Two arms, one on each side, carry the hinged handle of a vacuum lifter. Design one to serve for both.

Distances are from the lift tube's axis, heights from the hinge. At the root the arm is held by M6 screws at 2 and 30 mm out, at heights 0 and −26. A flange above this area begins at +12. The hinge is 340 mm out and turns on a 14 mm steel bush. A round tie between the arms, held by M8 screws, is 339 mm out and 31 mm up; the lower handle's heel rests on it. A 6 mm wire hoop is welded to the upper edge at 235 mm. Someone leaning on the grip, 683 mm out, puts 250 N on the pair. Indoors, 120 a year.

The arm works in one vertical plane, so it is a flat plate on edge: 6 mm S355, laser-cut, painted black. One outline serves left and right.

Each arm takes 125 N at 683 mm. The bending grows toward the root, so the depth does too: 20 mm near the hinge, 24 at 90 mm from the axis, then quickly to 44 at the screws. At 90 mm the moment is 125 N × 593 mm = 74 N·m. On 24 x 6 mm that gives 129 MPa, well below S355's yield of 355.

The upper edge is straight, 9 mm above the hinge. It clears the flange by 3 mm and gives the hoop a level place for its weld.

At the outer end a rounded head, 28 mm wide, surrounds both hinge and tie. It leaves 7 mm of steel round the 14 mm hole. That hole is reamed, because the bush turns in it; the 6.6 and 8.4 mm screw holes stay as cut.

The part in build123d (millimetres):

```python
"""Handle arm. The level arm, from the foot (the block it is screwed to) to the knee (the hinge).

X is 0 at the lift tube's axis and negative outward. Y is the height, with the hinge at 55, not at 0.
"""

import math
from build123d import *

Z = Vector(0, 0, 1)


def square(pitch, other=None):
    """Four places at the corners of a rectangle."""
    return [(i * pitch / 2, j * (other or pitch) / 2) for i, j in ((-1, -1), (1, -1), (1, 1), (-1, 1))]


def hole(at, along, d, depth, end="through", ream=False, lead=0):
    """A plain hole, with a lead-in chamfer if one is given. It ends "through" the wall, in the drill's "point", or "flat"."""
    return dict(at=Vector(at), along=Vector(along), d=d, depth=depth, end=end, ream=ream, lead=lead)


MANIFOLD_Z = -29
MANIFOLD_H = 46
FOOT_H = 50
FOOT_Z = MANIFOLD_Z + MANIFOLD_H
ARM_Z, ARM_ROOT_SCREWS = 55, [(y - 16, z + FOOT_Z + FOOT_H / 2) for y, z in square(28, 26)]
ARM_W = 18
ARM_T = 6
KNEE_Y = -340
CRANK = 55
ROOT_FROM = -40
ROOT_TO = 7
ROOT_LOW = FOOT_Z + 3
ROOT_TOP = ARM_Z + ARM_W / 2
BUSH_D = 14
TIE_D = 16
HEEL_AT = 26
TIE_R, TIE_A = math.hypot(HEEL_AT, (ARM_W + TIE_D) / 2), math.degrees(math.atan2((ARM_W + TIE_D) / 2, HEEL_AT))
KNEE_TIE = (KNEE_Y + TIE_R * math.cos(math.radians(CRANK + TIE_A)), ARM_Z + TIE_R * math.sin(math.radians(CRANK + TIE_A)))
ARM_HOLES = [hole((KNEE_Y, ARM_Z, ARM_T), -Z, BUSH_D, ARM_T, ream=True)]


def on(at, axis=Z, across=None):
    """A place at a point, with its z along an axis."""
    return Plane(origin=Vector(at), z_dir=Vector(axis), x_dir=across and Vector(across)).location


def outline(points, plane=Plane.XY, rounds=0):
    """A sketch through corner points."""
    with BuildSketch(plane) as sketch:
        with BuildLine():
            Polyline(*points, close=True)
        make_face()
        if rounds:
            fillet(sketch.vertices(), rounds)
    return sketch.sketch


def drill(holes):
    """Cuts a table of holes; threads are plain, at their major diameter."""
    for h in holes:
        r, past = h["d"] / 2, 3 * (h["end"] == "through" and "tap" not in h and h["depth"] < 4)
        wall = [(h["tap"] / 2, 0), (h["tap"] / 2, h["length"])] if "tap" in h else [(r + h["lead"], 0), *[(r, h["lead"])] * (h["lead"] > 0)]
        if h["depth"] > h.get("length", 0):
            wall += [(r, h.get("length"))] * ("tap" in h) + [(r, h["depth"] + past)]
        tip = wall[-1][1] + (r / math.tan(math.radians(59)) if h["end"] == "point" else 0)
        cutter = Solid.revolve(outline([(0, 0), *wall, (0, tip)], Plane.XZ).face(), 360, Axis.Z)
        add(on(h["at"], h["along"]) * cutter, mode=Mode.SUBTRACT)


with BuildPart() as part:
    with BuildSketch():
        add(outline([(ROOT_TO, ROOT_LOW), (ROOT_TO, ROOT_TOP), (KNEE_Y, ROOT_TOP), (KNEE_Y, ARM_Z - 11), (-90, ARM_Z - 15), (ROOT_FROM, ROOT_LOW)], rounds=4))
        SlotCenterPoint((Vector(KNEE_Y, ARM_Z) + Vector(KNEE_TIE)) / 2, KNEE_TIE, 28)
        with Locations(*ARM_ROOT_SCREWS):
            Circle(3.3, mode=Mode.SUBTRACT)
        with Locations(KNEE_TIE):
            Circle(4.2, mode=Mode.SUBTRACT)
    extrude(amount=ARM_T, dir=Z)
    drill(ARM_HOLES)

result = part.part
```
